This grille closes an exhaust opening in the side of a window cleaning robot's cover, where warm, damp fan air leaves; 120,000 are needed a year. Levels are heights above the glass: the cover's wall is 2 mm thick, rises from a recess floor at 61 (also 2 mm thick), leans inward by 15° and is hollow in plan with a radius of 255 mm, and its opening is 94.3 mm long, runs down past the floor's edge, and has an arched top at 76.5 in the middle and 70.3 at the ends. Each grille must pass air through at least 100 mm² within 20 mm of its middle, have no gap wider than 3 mm, show no light at the floor, and bear only a passing finger.

The grille is seen, touched lightly and kept damp, so moulded ABS like a normal appliance trim will do. It is drawn straight across the robot, and the slots run the same way, so the mould needs no slides although the wall leans and curves.

A plate 2.05 mm thick fills the opening with 0.15 mm of play and follows the wall's curve, 0.05 mm behind its face. Behind it a 1.2 mm flange covers its whole back, which makes the grille 3.2 mm thick there, and reaches 4.85 mm past the opening at each end and 0.85 mm at the top; it sets the depth and takes the glue. The foot goes down to 59.2, which is 1.8 mm below the floor's surface, and so hides the joint.

Five upright slots of 10 x 2.6 mm, 8 mm apart, give 5 x 24.5 = 123 mm² within 17.3 mm of the middle. The rest of the plate is blank.

The model, in CadQuery:

```python
"""Side vent."""

import math
import cadquery as cq

WALL = 2
DECK_Z = 61  # the recess floor
TOP_Z = 85
DOME_ACROSS = 110
WAIST_Y = 33.5
WAIST_R = 255
WAIST_LEAN = 15
VENT_HALF, VENT_DROP, VENT_SLOTS, VENT_PITCH, VENT_SLOT_W = 47, 5, 5, 8, 2.6
VENT_FLANGE = 1.2
VENT_LAP = 4


def tan(angle):
    return math.tan(math.radians(angle))


def cos(angle):
    return math.cos(math.radians(angle))


def scoop(depth):
    """The open recess in front of the cover's wall, reaching depth into that wall."""
    radius = lambda z: WAIST_R + depth / cos(WAIST_LEAN) + (z - DECK_Z) * tan(WAIST_LEAN)
    return (
        cq.Workplane("XZ", origin=(0, WAIST_Y + WAIST_R, 0))
        .polyline([(0, 10), (radius(10), 10), (radius(95), 95), (0, 95)])
        .close()
        .revolve(360, (0, 0, 0), (0, 1, 0))
    )


def vent_outline(grow, lap=0):
    """The grille's outline, seen across the robot (along Y) and run through the cover's wall."""
    crest = TOP_Z - VENT_DROP - (WAIST_Y - 5) ** 2 / (2 * DOME_ACROSS) + grow
    half, foot = VENT_HALF + grow + lap, DECK_Z - WALL + 0.2
    top = crest - half**2 / (2 * 180)
    return (
        cq.Workplane("XZ", origin=(0, 15, 0))
        .moveTo(1 - half, top)
        .lineTo(-half, foot)
        .lineTo(half, foot)
        .lineTo(half - 1, top)
        .threePointArc((0, crest), (1 - half, top))
        .close()
        .extrude(-30)
        .edges("|Y")
        .edges(">Z")
        .fillet(1.5 + grow)
    )


grille = vent_outline(0).intersect(scoop(WALL + 0.1)).cut(scoop(0.05))
flange = (
    vent_outline(1, VENT_LAP)
    .intersect(scoop(WALL + 0.05 + VENT_FLANGE))
    .cut(scoop(WALL + 0.05))
)
slots = (
    cq.Workplane("XZ", origin=(0, 15, DECK_Z + 7.5))
    .rarray(VENT_PITCH, 1, VENT_SLOTS, 1)
    .slot2D(10, VENT_SLOT_W, 90)
    .extrude(-30)
)

result = grille.union(flange).cut(slots)
```
